A gear reducer hangs on an upright plate that rises from the top of a beam. Its pinion sticks out in front and takes 25 kN sideways, 46 mm ahead of the plate's middle, which tries to twist the plate about a vertical line. We need a stiffener for each side, 80 a year in all. Datums are the beam's top face and the upright plate's rear face. The reducer's axis is 218 mm up. Around it the plate is a disc of 120 mm radius, widening below. A cross web 188 mm wide joins the two stiffeners behind the plate. The reducer's neck, 178 mm in diameter, passes between them. Behind it a wide flange starts 58 mm back, with bolt heads standing 5.3 mm proud.

The twist is 25 kN × 46 mm, about 1.15 kN m. A flat plate is weak in that sense but a closed box is stiff, so each rib forms one side of a box with the upright plate and the cross web.

The depth is 50 mm, which stays just under 3 mm clear of the bolt heads. The ribs stand 94 mm from the reducer's axis, against the ends of the web, and so clear the neck by 5 mm.

Each rib is 262 mm high, 44 mm above the axis. At its outer face the round plate ends at 274 mm, so 12 mm remain for the weld. Above the axis the depth tapers from 50 to 8 mm, as the box is no longer needed there.

It is a five-sided blank, laser-cut from 12 mm S235 and welded to the beam, the plate and the web.

The part in build123d (millimetres):

```python
"""Lobe rib, drawn lying flat: y runs up from the beam's top, and the upright plate's rear face is on x = 0."""

import math
from build123d import *

def polar(radius, angle, centre=(0, 0)):
    return centre[0] + radius * math.cos(math.radians(angle)), centre[1] + radius * math.sin(math.radians(angle))


BEAM_HALF = 154
LOBE_BOX_DEPTH = 50
LOBE_RIB_T = 12
LOBE_RIB_H = 262
RING_M = 6
RING_TEETH = 110
PINION_TEETH = 15
PINION_ANGLE = 83
PINION_AT = polar(RING_M * (RING_TEETH + PINION_TEETH) / 2, PINION_ANGLE)


def outline(*points):
    with BuildSketch() as sketch:
        Polygon(*points, align=None)
    return sketch.sketch


LOBE_H = PINION_AT[1] - BEAM_HALF  # from the beam's top to the pinion's axis

with BuildPart() as rib:
    extrude(outline((0, 0), (0, LOBE_RIB_H), (-8, LOBE_RIB_H), (-LOBE_BOX_DEPTH, LOBE_H), (-LOBE_BOX_DEPTH, 0)), LOBE_RIB_T)

result = rib.part
```
